When a robot's finger bends at the knuckle, a link between palm and fingertip segment makes the outer joint curl too. Design that link.
- One end turns on a 3 mm rod fixed in the palm, the other on a 3 mm pin in the fingertip segment. The pivots are 54.2 mm apart.
- It runs in a slot 2.8 mm wide through the finger.
- With the finger fully bent at 80°, the knuckle's round hub, 14 mm in diameter, comes close: its centre is then 7.7 mm to one side of the straight line between the pivots, level with a point 7.3 mm from the palm rod. The hub's centre is 10.6 mm from the rod.
- Load: 200 N, pull or push, if one held finger takes the whole hand's drive.
- Indoors, unlubricated. Sixteen a year.

A straight bar 4 mm wide would reach within 5.7 mm of the hub's centre, and the hub's radius is 7 mm, so it would jam before the finger closed. The link therefore has a knee 8 mm from the palm pivot, set 2.6 mm away from the hub. That leaves about 0.6 mm clear. The eyes are only 6 mm across, since the palm rod's centre is just 10.6 mm from the hub's.

The knee costs some bending: 200 × 2.6 / 5.33 mm³ = 98 MPa, plus 25 MPa of direct stress. About 123 MPa rules out plastic but is easy for C45 steel. At 2 mm thick the link has 0.4 mm each side in its slot.

A flat outline like this is quickest cut by laser. The eyes are then reamed to 3.1 mm, because a laser-cut edge would wear the pins and add play to the fingertip.

The model, in build123d:

```python
"""Finger link."""

from functools import cache
from build123d import *

CUT = Mode.SUBTRACT
KNUCKLE_Z = -138
PHALANX = 55
KNUCKLE_BEND = 25
MIDDLE_BEND = 40
LINK_PALM, LINK_FINGER, LINK_T, LINK_W, LINK_KNEE = (6.7, -8.2), (-6, -6), 2, 4, (8, 2.6)
FINGER_PIN = 3
PIN_PLAY = 0.1
LINK_EYE_R = 3


def holes(points, d, depth):
    """Through a plate that lies on z = 0."""
    with Locations(*points):
        Cylinder(d / 2, 2 * depth + 2, mode=CUT)


PROXIMAL_AT = Pos(0, 0, KNUCKLE_Z) * Rot(0, KNUCKLE_BEND, 0)
DISTAL_AT = PROXIMAL_AT * Pos(0, 0, -PHALANX) * Rot(0, MIDDLE_BEND, 0)
LINK_FROM, LINK_TO = Vector(LINK_PALM[0], 0, KNUCKLE_Z + LINK_PALM[1]), (DISTAL_AT * Pos(LINK_FINGER[0], 0, LINK_FINGER[1])).position
LINK_L = (LINK_TO - LINK_FROM).length
PIN_EYE = FINGER_PIN + PIN_PLAY


@cache
def make_finger_link():
    with BuildPart() as link:
        with BuildSketch():
            for end in ((0, 0), (LINK_L, 0)):
                SlotCenterPoint((Vector(end) + Vector(LINK_KNEE)) / 2, LINK_KNEE, LINK_W)
                with Locations(end):
                    Circle(LINK_EYE_R)
        extrude(amount=LINK_T)
        holes([(0, 0), (LINK_L, 0)], PIN_EYE, LINK_T)
    return link.part


result = make_finger_link()
```
